Grit and splash must be kept from the front of a bearing in a spinning pulley wheel by a shield that stands still. It is clamped with 20 kN on a 10 mm axle, between a collar with a flat face 20.2 mm across, which is the datum, and a split washer 18.4 mm across, its edges rounded by 0.5 mm, under a 14 mm nut that needs room for a socket. The wheel's hub ends 1.5 mm behind the datum, out to radius 19.3 mm. Further out the wheel's hollow face lies 3.5 mm behind at radius 30 mm and slopes forward at 18° to a rolled rim, which begins at radius 37 mm and stands 4.1 mm ahead. At least 1 mm of running gap is needed everywhere. Salt spray reaches it, and 50,000 a year are wanted.

The whole clamp force crosses the floor, but only as a squeeze: 20,000 N on about 151 mm² is 130 MPa. S355 strip 1.2 mm thick bears that. It is blanked, drawn, pierced to 10.5 mm, tumbled and zinc plated.

The cover is 60 mm across, 7 mm inside the rolled rim. Its skirt is 5.5 mm high and ends 1 mm behind the datum, so water has to turn round an edge lying 5.1 mm behind the rim's front. About 2.3 mm stays free between that edge and the sloping face. The closest gap is 1.5 mm, at the hub.

The floor is recessed 3.3 mm and about 35 mm wide, which leaves room for a socket on the nut. The recess wall slopes at about 43° and the bends have a 1 mm inside radius, so the shape draws without an undercut.

CAD program (CadQuery, mm):

```python
"""Dust cover. The back of its floor lies on z = 0."""

import math
import cadquery as cq

COVER_D = 60
COVER_T = 1.2
FLOOR_D, MOUTH_D, RECESS = 36.5, 43.5, 3.3
SKIRT_H = 5.5
COVER_BEND_R = 1
BUSH_BORE = 10.5  # ISO 273 fine clearance for M10
hole = BUSH_BORE
skirt = SKIRT_H

mid = COVER_T / 2
edge_r, top = COVER_D / 2 - mid, RECESS + mid
rim = RECESS + COVER_T

# shift of the sheet's corners from its middle line, at both ends of the cone
slope = math.atan2(RECESS, (MOUTH_D - FLOOR_D) / 2)
shift = mid * math.tan(slope / 2)

cover = (
    cq.Workplane("XZ")
    .polyline([
        (hole / 2, 0),
        (FLOOR_D / 2 + shift, 0),
        (MOUTH_D / 2 + shift, RECESS),
        (edge_r - mid, RECESS),
        (edge_r - mid, rim - skirt),
        (edge_r + mid, rim - skirt),
        (edge_r + mid, rim),
        (MOUTH_D / 2 - shift, rim),
        (FLOOR_D / 2 - shift, COVER_T),
        (hole / 2, COVER_T),
    ])
    .close()
    .revolve(360, (0, 0, 0), (0, 1, 0))
)

# inside of the bends
cover = (
    cover.edges("%CIRCLE")
    .filter(lambda e: e.radius() > hole / 2 + mid and mid < e.Center().z < top)
    .fillet(COVER_BEND_R)
)

# outside of the bends
cover = (
    cover.edges("%CIRCLE")
    .filter(lambda e: e.radius() > hole / 2 + mid
            and (abs(e.Center().z) < 0.01 or abs(e.Center().z - rim) < 0.01))
    .fillet(COVER_BEND_R + COVER_T)
)

result = cover
```
